Needed: the short shaft that takes a belt pulley's torque into a steering gearbox.

Heights are from the floor of the gearbox coupler's bore.
- Coupler: 8 mm bore up to 7.7 mm, with an M4 set screw pointing at the shaft at 3.7 mm.
- Ball bearing: 8 mm bore, from 8 to 14 mm. The shaft slides down through it at assembly.
- Pulley: 6 mm bore, from 14.6 to 30.7 mm. It must not slip or shift along the shaft, and must not rub on the bearing.
- The belt runs at 22.2 mm and pulls with 70 N.
- Torque reverses constantly and reaches 0.74 N m at the motor's current limit. Speed reaches 5,500 rev/min.
- Pupils must be able to take shaft and pulley out together.
- 600 a year.

Two bores set two diameters. The lower 14.6 mm is 7.99 mm across and slides through bearing and coupler. Above it the shaft steps down to 6.03 mm, a 0.03 mm press in the pulley. The step is the pulley's stop and holds it 0.6 mm above the bearing.

At that step the belt bends the shaft with 70 × 7.6 = 530 N mm, about 25 MPa. The torque of 0.74 N m adds some 17 MPa of torsion. 42CrMo4 leaves ample margin under reversing load.

A flat 0.6 mm deep and 7 mm long faces the set screw. The torque is then held by shape, and the screw's burr cannot jam the shaft when it is drawn out. The total length of 29.2 mm ends 1.5 mm inside the pulley.

Both diameters are turned in one chucking, so the pulley runs true. The other end is faced in a second, and the flat is milled.

The part in CadQuery (millimetres):

```python
"""Input shaft."""

import cadquery as cq

LEAD_IN = 0.5
F698 = (8, 19, 6, 22, 1.5, 11.5)
PULLEY_Z = 235
PULLEY_FOOT = 1.4
LARGE_PULLEY = dict(teeth=24, bore=6, boss=17.5, flange=25, top=14.7)
INPUT_Z = 219
INPUT_FLAT = 0.6
INPUT_PRESS = 0.03
INPUT_SUNK = 1.5  # its end lies so far down in the pulley

INPUT_SHOULDER, INPUT_L = [PULLEY_Z + z - INPUT_Z for z in (-PULLEY_FOOT, LARGE_PULLEY["top"] - INPUT_SUNK)]
INPUT_FLAT_L = 7

shaft = (
    cq.Workplane("XY")
    .circle((F698[0] - 0.01) / 2)
    .extrude(INPUT_SHOULDER)
    .faces(">Z")
    .workplane()
    .circle((LARGE_PULLEY["bore"] + INPUT_PRESS) / 2)
    .extrude(INPUT_L - INPUT_SHOULDER)
    .faces("<Z or >Z")
    .edges()
    .chamfer(LEAD_IN)
)

flat = (
    cq.Workplane("XY")
    .box(F698[0], F698[0], INPUT_FLAT_L, centered=(False, True, False))
    .translate((F698[0] / 2 - INPUT_FLAT, 0, 0))
)

result = shaft.cut(flat)
```
